- Covers the cable and fittings on the sloping stern of a boat's starboard hull, and carries the hull's lines aft. It need not be watertight.
- Datum: x forward from the skeg's tip, v outward from the hull's flat inner side, z up from the keel.
- Stern profile (x, z): 147, 376; 129, 305; 90, 268; 68, 188; 148, 176.
- Two pads with M6 threads face straight aft at x 139, v 39, z 356 and x 76, v 27, z 228. Their spacing varies by up to 1.9 mm either way. Screw heads are 13.6 mm across.
- Cable fittings stand up to 17 mm off the stern at z 338, v 17 and 62. A 6.5 mm cable comes up from below at about x 112, v 12.
- A propeller of 112 mm turns below, its axis at z 104, its widest blade near x 77.
- Sun, salt, knocks from quays. 600 a year.

A shell that follows a curved hull and must survive sun suggests a moulding in ASA, and 600 a year carries the tool. The wall is 2.5 and the outer edges are rounded to 5. The flat side leans 1° for draft.

The screws sit deep inside the shape, so two tapered wells run in from the aft face. They are 14.6 wide at the bottom, for the 13.6 heads, with a 4 mm floor that rests on the pad. The upper hole is round, 6.6, and locates the part. The lower is a slot with 4 mm of travel toward the upper one, which covers the 1.9 of scatter either way.

The rim stands 3.5 off the stern's underside and 1.5 off the rest of the stern. The upper screw locates the part, and the underside lies up to 181 below it, so on the largest hull it comes 1.9 x 181 / 129 = 2.7 lower, and a rim only 0.4 off would bind by 2.3; on the smallest, the sloping stern closes in by about 1. The two screw floors are spared this cut, so that they still rest on their pads.

The floor slopes up going aft and passes about 9 mm above the blade tips. A notch 12 wide, open toward the hull, lets the fairing slide on over the cable already in place.

The model, in build123d:

```python
"""Starboard fairing.

x runs forward from the skeg's tip and z up from the keel. It is built with v along +y, then mirrored, so outward is -y in the result.
"""

import functools
import math
from bisect import bisect
from build123d import *

DRAFT = 1
LENGTH, DEPTH, BEAM, KEEL = 1195, 376, 170, 15
EDGE = 6
WIDEST, FOREFOOT, STEM_R, STEM_RUN_OUT = 600, 700, 527, 15
STERN_X, STERN_BEAM, CUT_OUT_X = 145, 88, 148
FULLNESS = [(-60, -0.01), (0, 0), (40, 0.015), (75, 0.055), (110, 0.13), (145, 0.285), (180, 0.52),
            (215, 0.75), (250, 0.89), (285, 0.955), (330, 0.987), (376, 1), (440, 1.01)]  # z, share of the deck's bulge
STERN = [(147, DEPTH, 7), (129, 305, 60), (90, 268, 60), (68, 188, 9), (CUT_OUT_X, 176, 45),
         (CUT_OUT_X, 37, 44), (8, 33, 8), (-2, 0, 8)]  # x, z, corner radius
FAIRING_SCREWS, TRANSOM_PAD = [(39, 356), (27, 228)], (20, 3)  # v, z; each stands on a square-faced pad: diameter, height
SHRINK_SLOT = 4  # the lower screw hole is this much longer than wide, for the scatter of the hull's shrinkage
FAIRING = [(170, DEPTH, 0), (96, 371, 8), (42, 173, 10), (170, 159, 0)]  # x, z, corner radius
FAIRING_WALL, FAIRING_EDGE, SEAM = 2.5, 5, 0.4
RIM_GAP, UNDERSIDE_GAP = 1.5, 3.5  # off the stern and its underside, for the scatter of the hull's shrinkage; only the screw floors may come as near as SEAM
WELL_D, WELL_L, WELL_FLOOR, CABLE_NOTCH_X, CABLE_NOTCH_W = 14.5, 70, 4, 100, 12
SHAFT_V = 12


def round_corners(sketch, corners):
    for x, y, r in corners:
        if r:
            fillet(sketch.vertices().sort_by_distance((x, y, 0))[0], r)


def outline(corners):
    """A polygon whose corners (x, y, radius) are rounded."""
    with BuildSketch() as s:
        with BuildLine():
            Polyline(*[c[:2] for c in corners], close=True)
        make_face()
        round_corners(s, [c for c in corners if len(c) > 2])
    return s.sketch


def grown(sketch, by):
    with BuildSketch() as s:
        add(sketch)
        if by:
            offset(amount=by)
    return s.sketch


def slot(d, travel, angle, x=0, y=0):
    """A round hole drawn out by travel at that angle."""
    with BuildSketch() as s:
        with Locations((x, y)):
            SlotCenterToCenter(travel, d, angle) if travel else Circle(d / 2)
    return s.sketch


def prism(sketch, start, end, draft=0, on=Plane.XY):
    """The sketch extruded from start to end along the plane's normal, narrowing by the draft."""
    way, solids = on.z_dir * (end - start), []
    for face in (on.offset(start) * sketch).faces():
        face = face if face.normal_at().dot(way) > 0 else -face
        solids.append(Solid.extrude_taper(face, way, draft) if draft else Solid.extrude(face, way))
    return Compound(solids) if len(solids) > 1 else solids[0]


def slope(angle):
    return math.tan(math.radians(angle))


def fullness(z):
    """How far the outer side has swelled at height z, on a smooth curve through FULLNESS."""
    k = min(max(bisect([p[0] for p in FULLNESS], z) - 1, 0), len(FULLNESS) - 2)
    (z0, f0), (z1, f1) = FULLNESS[k], FULLNESS[k + 1]
    before, after = FULLNESS[max(k - 1, 0)], FULLNESS[min(k + 2, len(FULLNESS) - 1)]
    step, t = z1 - z0, (z - z0) / (z1 - z0)
    m0, m1 = (f1 - before[1]) / (z1 - before[0]), (after[1] - f0) / (after[0] - z0)
    return (1 - t) ** 2 * ((1 + 2 * t) * f0 + t * step * m0) + t * t * ((3 - 2 * t) * f1 + (t - 1) * step * m1)


def stem_x(z):
    return FOREFOOT + math.sqrt(STEM_R**2 - (STEM_R - z) ** 2)


def breadth(x, z):
    """The hull's thickness: each waterline is widest amidships and fines off to the stem and the stern."""
    if x < WIDEST:
        plan = 1 - (BEAM - STERN_BEAM) / (BEAM - KEEL) * ((WIDEST - x) / (WIDEST - STERN_X)) ** 2.3
    else:
        plan = 1 - ((x - WIDEST) / (stem_x(math.hypot(max(z, 0), 25)) + STEM_RUN_OUT - WIDEST)) ** 2.15
        plan = plan if plan > 0 else math.tanh(2 * plan) / 2
    return KEEL + (BEAM - KEEL) * plan * fullness(z)


@functools.cache
def bulge(wall):
    """All that lies inboard of the outer side, less a wall: a loft through the frames."""
    def side(x, z):
        lean = math.hypot(1, breadth(x + 0.5, z) - breadth(x - 0.5, z), breadth(x, z + 0.5) - breadth(x, z - 0.5))
        return Vector(x, breadth(x, z) - wall * lean, z)

    frames = []
    for x in range(-30, LENGTH + 45, 45):
        points = [side(x, z) for z in range(-20, DEPTH + 45, 22)]
        back = Wire.make_polygon([points[-1], (x, -BEAM, points[-1].Z), (x, -BEAM, points[0].Z), points[0]], close=False)
        frames.append(Wire([Edge.make_spline(points, parameters=list(range(len(points)))), *back.edges()]))
    return Solid.make_loft(frames)


@functools.cache
def hull_outline():
    tip = (stem_x(DEPTH), DEPTH)
    with BuildSketch() as s:
        with BuildLine():
            Polyline(tip, *[c[:2] for c in STERN], (FOREFOOT, 0))
            TangentArc((FOREFOOT, 0), tip, tangent=(1, 0))
        make_face()
        round_corners(s, [*STERN, (*tip, EDGE + 1)])
    return s.sketch


def across(sketch, v0, v1):
    """A side view (x, z) extruded across the hull."""
    return prism(sketch, -v0, -v1, on=Plane.XZ)


def transom(v, z):
    """The plane of the sloping transom at a point, its normal outward."""
    (x0, z0, _), (x1, z1, _) = STERN[:2] if z > STERN[1][1] else STERN[2:4]
    return Plane((x0 + (x1 - x0) * (z - z0) / (z1 - z0), v, z), (0, 1, 0), (z1 - z0, 0, x0 - x1))


def fairing_seats():
    return [Plane((round(transom(v, z).origin.X) - TRANSOM_PAD[1], v, z), (0, 1, 0), (-1, 0, 0)) for v, z in FAIRING_SCREWS]


def fairing_form(wall):
    """The hull's lines carried on aft; the flat side leans in by the draft."""
    with BuildPart() as p:
        add(across(grown(outline(FAIRING), -wall), -10, BEAM))
        add(bulge(wall), mode=Mode.INTERSECT)
        split(bisect_by=Plane((STERN_X, wall, 0), z_dir=(slope(DRAFT), 1, 0)))
        sides = p.faces().filter_by(lambda f: abs(f.normal_at().Y) > 0.5)
        fillet([e for f in sides for e in f.edges() if e.center().X < FAIRING[0][0] - wall - 1], FAIRING_EDGE - wall)
    return p.part


def fairing_parting():
    """The hull with a seam round it, and all that lies forward of the fairing's ends."""
    with BuildSketch() as s:
        add(grown(hull_outline(), SEAM))
        add(outline([(STERN[0][0] - 1, DEPTH - 8), (STERN[0][0] - 1, DEPTH + 60), (FOREFOOT, DEPTH + 60), (FOREFOOT, 0),
                     (CUT_OUT_X - 20, 0), (CUT_OUT_X - 20, STERN[4][1]), (CUT_OUT_X + 20, STERN[4][1])]))
    return across(s.sketch, -60, BEAM + 60)


def rim_relief(drop):
    """The hull lowered by drop, with the rim's gap round it; the two screw floors are spared, so that they reach the pads."""
    with BuildPart() as p:
        add(across(Pos(0, -drop) * grown(hull_outline(), RIM_GAP), -60, BEAM + 60))
        add(at_fairing_screws(WELL_D + 2 * FAIRING_WALL + 1, -1, WELL_FLOOR), mode=Mode.SUBTRACT)
    return p.part


def at_fairing_screws(d, start, end, draft=0):
    """Round at the upper screw, and slotted toward it at the lower one."""
    (v0, z0), (v1, z1) = FAIRING_SCREWS
    angle = math.degrees(math.atan2(z0 - z1, v1 - v0))
    return [seat * prism(slot(d, travel, angle), start, end, draft) for seat, travel in zip(fairing_seats(), (0, SHRINK_SLOT))]


def fairing_wells(extra):
    """Wells for the two screws, from the aft face in to their floors; grown by extra, they run on to the hull's pads."""
    return at_fairing_screws(WELL_D + 2 * (extra + WELL_L * slope(DRAFT)), WELL_L, WELL_FLOOR * (extra == 0), DRAFT)


def fairing_holes():
    return at_fairing_screws(6.6, 0, WELL_FLOOR)


@functools.cache
def make_port_fairing():
    with BuildPart() as room:
        add(fairing_form(FAIRING_WALL))
        add(fairing_wells(FAIRING_WALL), mode=Mode.SUBTRACT)
        fillet(room.edges(Select.NEW), FAIRING_WALL / 2)
    with BuildPart() as p:
        add(fairing_form(0))
        add(room.part, mode=Mode.SUBTRACT)
        add(fairing_parting(), mode=Mode.SUBTRACT)
        for drop in (0, UNDERSIDE_GAP - RIM_GAP):
            add(rim_relief(drop), mode=Mode.SUBTRACT)
        add(fairing_wells(0) + fairing_holes(), mode=Mode.SUBTRACT)
        add(fairing_notch(), mode=Mode.SUBTRACT)
    return p.part


def fairing_notch():
    """The way for the motor cable through the fairing's floor."""
    near, far = SHAFT_V - CABLE_NOTCH_W / 2, SHAFT_V + CABLE_NOTCH_W / 2
    plan = outline([(CABLE_NOTCH_X, near + 1, 4), (CUT_OUT_X, near), (CUT_OUT_X, far), (CABLE_NOTCH_X, far - 1, 4)])
    return prism(plan, FAIRING[3][1] - 5, FAIRING[2][1])


part = make_port_fairing()
plane = Plane.XZ

with BuildPart() as p:
    add(part)
    mirror(about=plane, mode=Mode.REPLACE)

result = p.part
```
